- In a robot's base, two moving cable sleeves run round a column. This part keeps them off the fixed stop blade at the front.
- Datum: base axis and floor, x forward.
- Sleeves: 25 mm thick, centred on radius 138.
- Stop blade: 34 mm wide, front face at x = 111. It must come out forwards with this part in place. Its cast pad is 74 mm wide, reaches x = 114 and ends at z = 161.
- Below: a steel tray ring, 222 to 299 mm across and open over the rear 69°, top at z = 21. The part is fixed to it for good.
- Above: a turning disc, 226 mm across, underside at z = 228.
- Turning with that disc, outside this part: two steel tabs that hold the sleeves' upper ends. They reach in to radius 121 and down to z = 201.
- At the rear it carries a sleeve shelf whose top is at z = 198.
- A grease nipple at z = 160, 45° to the left of front, must be reached by a coupler.
- Only light rubbing; 300 a year.

Only a narrow ring is free between the blade's corners, at radius 112, and the turning tabs, at 121. A rolled sheet fits it: DC01, 2 mm thick and 234 mm outside, which leaves 4 mm to the tabs and 8.5 mm to the sleeves. Even drawn tight across the front gap above the pad, they stay 4 mm off the blade.

It spans 340°. The 20° gap at the front is 40 mm wide inside, so the 34 mm blade passes through. The pad is wider and pokes through the ring, so below z = 166 each end is cut back another 11°, which opens the gap to 82 mm.

The wall runs from the tray at z = 21 to z = 225, 3 mm lower than the turning disc's underside. A 22 mm hole lets the grease coupler through. Gap, steps and hole are all laser cut in the flat, then the strip is rolled. It is welded to tray and shelf, and the three are zinc plated together.

The part in FreeCAD (millimetres):

```python
"""Cable guard. Drawn with one end of its upper part on x; turned by GUARD_TURN (10 degrees) about z, toward the left, it lies as in the robot, with x forward through the middle of the gap."""

import FreeCAD as App
import Part
from FreeCAD import Vector

FOOT_T = 18
J1_FACE = 234

MAIN_REDUCER_LENGTH = 70
J1_FLOOR = J1_FACE - MAIN_REDUCER_LENGTH - 3
STOP_ROOT = 161
TRAY_Z = FOOT_T
J1_INLET_Z, J1_INLET_TURN = J1_FLOOR - 1, 45
TAB_T = 3
GUARD_D, GUARD_T, GUARD_LOW, GUARD_TOP, GUARD_SPAN = 234, 2, TRAY_Z + TAB_T, 225, 340  # the blade is changed through its gap
GUARD_TURN, GUARD_STEP, NIPPLE_WAY = 180 - GUARD_SPAN / 2, (11, STOP_ROOT + 5), 22  # both ends are cut back by so many degrees, so high, for the stop's pad

origin, z_axis = Vector(0, 0, 0), Vector(0, 0, 1)
step, high = GUARD_STEP
outer = GUARD_D / 2
inner = outer - GUARD_T

profile = Part.Face(Part.makePolygon([
    Vector(inner, 0, GUARD_LOW),
    Vector(outer, 0, GUARD_LOW),
    Vector(outer, 0, GUARD_TOP),
    Vector(inner, 0, GUARD_TOP),
    Vector(inner, 0, GUARD_LOW),
]))
guard = profile.revolve(origin, z_axis, GUARD_SPAN)

# The wider gap below the step
gap = Part.makeCylinder(outer + 5, high - GUARD_LOW + 5, Vector(0, 0, GUARD_LOW - 5), z_axis, 360 - GUARD_SPAN + 2 * step)
gap.rotate(origin, z_axis, GUARD_SPAN - step)
guard = guard.cut(gap)

# The hole for the cable's nipple
out = App.Rotation(z_axis, J1_INLET_TURN - GUARD_TURN).multVec(Vector(1, 0, 0))
hole = Part.makeCylinder(NIPPLE_WAY / 2, GUARD_T + 2, out * (inner - 1) + Vector(0, 0, J1_INLET_Z), out)
guard = guard.cut(hole)

result = guard
Part.show(result)
```
